An air cylinder beside a carriage moves it to and fro. This piece joins the piston rod to the upright plate at the carriage's rear.

Datum: the rod's axis, where it crosses the plane of the plate's rear face.

1. The plate ends 34 mm inboard of the axis. It has two M6 threads 46 mm inboard, 2 mm below and 26 mm above the axis.
2. The rod carries a floating coupling. Its 32 mm flange seats from the front in the datum plane; its M10 × 1.25 stud passes rearward and takes a lock nut.
3. The rod pushes rearward with 434 N and pulls forward with 373 N, reversing at every stroke.
4. The base is 32 mm below the axis, and a cable duct stands 74 mm outboard. On the base lies a guide rail, 46 to 66 mm inboard, which the piece passes over; its top is 16.5 mm below the axis.
5. Indoors and dry. One piece a year.

The rearward push is the hard case, since it pulls the bracket off the plate. At the screw row it bends the piece by 434 × 46 = 20,000 Nmm. The section there is 51 mm high, less two 6.6 mm holes, and 10 mm thick: 630 mm³, so 32 MPa. In C45 that leaves a wide margin for a load that reverses at every stroke.

The bracket reaches 11 mm inboard of the screws. Prying over that edge, the push draws 434 × 57 / 11 = 2,250 N from the two M6 screws, about 1.1 kN each, which their preload covers.

A flat plate does the job, because coupling and upright meet in one plane. It is milled in outline and blackened. The stud's hole is 11 mm, which gives 0.5 mm of play all round to find the rod's line before the nut is tightened. The bottom edge stays 19 mm above the base and 3.5 mm above the rail. A sloped nose rises above the rod.

CAD program (CadQuery, mm):

```python
"""Drive bracket. Origin: in the plane of the plate's rear face, 16 above the rod's axis; x runs outboard, y rearward, z up."""

import cadquery as cq

CLEARANCE = {3: 3.4, 4: 4.5, 5: 5.5, 6: 6.6}
LEAD_IN = 0.5
BLOCK_H = 28
CYLINDER_X = 191
CYLINDER_Z = 32
CAR_T = 20
CAR_TOP = BLOCK_H + CAR_T
BRACKET_T = 10
BRACKET_OUTLINE = [(134, -29), (214, -29), (214, 4), (186, 47), (174, 47), (166, 22), (134, 22)]
BRACKET_CORNER = (166, 22)
BRACKET_CORNER_R = 7
BRACKET_SCREWS = [(145, z) for z in (-18, 10)]
BORE_D = 11

bracket = (
    cq.Workplane("XZ")
    .polyline([(x - CYLINDER_X, z) for x, z in BRACKET_OUTLINE])
    .close()
    .extrude(-BRACKET_T)
    .edges("|Y")
    .edges(cq.selectors.NearestToPointSelector((BRACKET_CORNER[0] - CYLINDER_X, BRACKET_T / 2, BRACKET_CORNER[1])))
    .fillet(BRACKET_CORNER_R)
)

bracket = (
    bracket.copyWorkplane(cq.Workplane("XZ"))
    .pushPoints([(x - CYLINDER_X, z) for x, z in BRACKET_SCREWS])
    .hole(CLEARANCE[6])
)

# A seat with its lead-in.
bracket = (
    bracket.copyWorkplane(cq.Workplane("XZ"))
    .pushPoints([(0, CYLINDER_Z - CAR_TOP)])
    .cskHole(BORE_D, BORE_D + 2 * LEAD_IN, 90)
)

result = bracket
```
